Two equal uprights, side by side with a 28 mm gap, form the upper length of a steel pole that carries a transformer. Design the upright; 600 a year.

The transformer weighs up to 15.7 kN and hangs 400 mm in front of the pair's centre line. Two M24 x 150 bolts pass front to back through the gap, so the uprights need no holes. Round each bolt, a 48.3 x 8 mm tube fills the depth between the flanges and keeps the bolt from drawing them together. Apart from the pole's depth, each bolt must span two 10 mm plates, two 4 mm washers and a 28.7 mm nut. Plates 100 mm wide are welded across the pair, centred on the gap, front and back. The length is 2,550 mm, and a matching length is later butt-welded underneath. The pole stands outdoors for decades.

The bolt limits the depth: 150 - 20 - 8 - 28.7 leaves 93 mm. I choose a 90 x 45 x 6 mm channel in S235, which nearly fills that and puts the most steel where the load bends it.

Each upright takes half of 15.7 kN × 0.4 m, or 3.1 kN m. The section modulus is 26.5 cm³, so the bending stress is 119 MPa. The weight itself adds 8 MPa of compression, which makes 127 MPa, a little over half of yield. Wind comes on top and is not in that sum.

The channels stand toe to toe with their webs outside. The 45 mm flanges then give the cross plates 36 mm of bearing on each side, with 9 mm left for a fillet weld. The open gap lets the bolts through at any height, so nothing is drilled. The bolts must not be tightened on the bare flanges, which would bend: the tubes, 78 mm long, take the clamping force.

Sawing to length is the only cut, and each piece weighs about 20 kg. Square ends suit the later butt weld. Paint goes on after the pole is welded.

The model, in CadQuery:

```python
"""Pole channel, lying along X on its web with its toes up; the origin is at mid-length on the web's outer face."""

import cadquery as cq

POLE_L = 2550
POLE_W = 90
POLE_FLANGE = 45
POLE_T = 6
width = POLE_W
height = POLE_FLANGE
t = POLE_T
length = POLE_L

result = (
    cq.Workplane("YZ")
    .moveTo(-width / 2, 0)
    .lineTo(width / 2, 0)
    .lineTo(width / 2, height)
    .lineTo(width / 2 - t, height)
    .lineTo(width / 2 - t, t)
    .lineTo(-width / 2 + t, t)
    .lineTo(-width / 2 + t, height)
    .lineTo(-width / 2, height)
    .close()
    .extrude(length / 2, both=True)
)
```
